A data tether plugs into an underwater vehicle at this post on its aft deck; the tether's pull is taken elsewhere. The socket has an M12 × 1.5 thread and a hexagon 19 mm across flats, and must point level, with its axis 33 mm above the post's foot so that the plug clears the deck. Behind its seat the socket and its inner plug reach 26 mm, and the 5 mm lead then needs 16 mm more to turn down through a 20 mm hole in the deck. Three M5 screws on a 48 mm circle come up from inside, through a 70 mm rubber pad, and reach about 8 mm into the foot. The post is flooded, and 6 are needed a year.

The lead's bend sizes the post. From a seat 27 mm off the axis, the plug ends 1 mm short of the axis. The lead's turn takes it 16 mm past that, and half its thickness adds 2.5 mm: 17.5 mm beyond the axis. A 36 mm bore, 18 mm in radius, just holds it.

Outside, the body is 60 mm across, which leaves 12 mm of wall for the M5 threads at a radius of 24 mm. A spot face 25 mm wide and 3 mm deep gives the socket's hexagon a flat seat, and 9 mm of wall behind it holds the M12 thread.

The bore stops at 41 mm; the body is 50 mm high with its raised lid. Open only below, the bore would trap about 40 cm³ of air and keep the post from flooding. A 4 mm vent hole down through the middle of the lid, where the metal is 9 mm thick, lets this air out. The foot widens to 74 mm and covers the pad. It is turned from 6061-T6 bar, with the port milled and the foot's holes drilled in a jig, and left bare.

The part in build123d (millimetres):

```python
"""Tether post."""

from collections import namedtuple
from build123d import *

SMALL = 12
PAD_D = 70
PAD_PCD = 48
POST_D, POST_HIGH, POST_PORT_Z, POST_WAY, POST_LID = 60, 48, 33, 36, (48, 2)
POST_VENT = 4  # through the lid: lets the air out of the bore as the post floods
PITCH = {3: 0.5, 4: 0.7, 5: 0.8, 6: 1, 8: 1.25, 12: 1.5, 16: 1.5, 20: 1.5}
X = Vector(1, 0, 0)
Z = Vector(0, 0, 1)
Bore = namedtuple("Bore", "at along d depth thread sink flat under", defaults=(0, 0, False, 0))


def tapped(at, along, d, thread):
    """A tapped hole, drilled two and a half pitches past its thread."""
    return Bore(Vector(at), Vector(along), d, thread + 2.5 * PITCH[d], thread)


def plain(at, along, d, depth, **more):
    return Bore(Vector(at), Vector(along), d, depth, **more)


def tap_drill(d):
    return round(d - PITCH[d] + 0.01, 1)


def around(radius, count, start=0, z=0):
    return [Vector(radius, 0, z).rotate(Axis.Z, start + 360 * k / count) for k in range(count)]


def section(*points):
    """Half a section, radius and height, to revolve about Z."""
    with BuildSketch(Plane.XZ) as sketch:
        Polygon(*points, align=None)
    return sketch.sketch


def bore(bores):
    """Cuts these holes from the part in hand, each with its thread, countersink and drill point."""
    cutters = []
    for b in bores:
        r = (tap_drill(b.d) if b.thread else b.d) / 2
        rim = [(b.sink / 2 + 1, -1)] if b.under else [(b.sink / 2, -4), (b.sink / 2, 0)]
        mouth = [*rim, (b.d / 2, (b.sink - b.d) / 2)] if b.sink else [(b.d / 2, -2)]
        step = [(b.d / 2, b.thread), (r, b.thread)] if b.thread else []
        outline = [(0, mouth[0][1]), *mouth, *step, (r, b.depth), (0, b.depth + (0 if b.flat else 0.6 * r))]
        cutter = Solid.revolve(Face(Wire.make_polygon([(u, 0, v) for u, v in outline])), 360, Axis.Z)
        cutters.append(Plane(b.at, z_dir=b.along).location * (cutter.transform_geometry(Matrix()) if b.under else cutter))  # "under" is 0 for every hole here, so each cutter is used as revolved
    add(cutters, mode=Mode.SUBTRACT)


def pad_taps():
    return [tapped(p, Z, 5, 9.7) for p in around(PAD_PCD / 2, 3, 60)]


POST_FACE = POST_D / 2 - 3


def post_bores():
    return [*pad_taps(), plain((0, 0, 0), Z, POST_WAY, POST_PORT_Z + 8, flat=True), plain((POST_D / 2, 0, POST_PORT_Z), -X, 25, 3, flat=True), tapped((POST_FACE, 0, POST_PORT_Z), -X, SMALL, POST_FACE - 13),
            plain((0, 0, POST_HIGH + POST_LID[1]), -Z, POST_VENT, POST_HIGH - POST_PORT_Z)]


top = POST_HIGH + POST_LID[1]
with BuildPart() as post:
    revolve(section((0, 0), (PAD_D / 2 + 2, 0), (PAD_D / 2 + 2, 5), (PAD_D / 2 + 1, 6), (POST_D / 2, 6), (POST_D / 2, POST_HIGH - 1.5), (POST_D / 2 - 1.5, POST_HIGH),
                    (POST_LID[0] / 2, POST_HIGH), (POST_LID[0] / 2, top - 0.5), (POST_LID[0] / 2 - 0.5, top), (0, top)), Axis.Z)
    bore(post_bores())

result = post.part
```
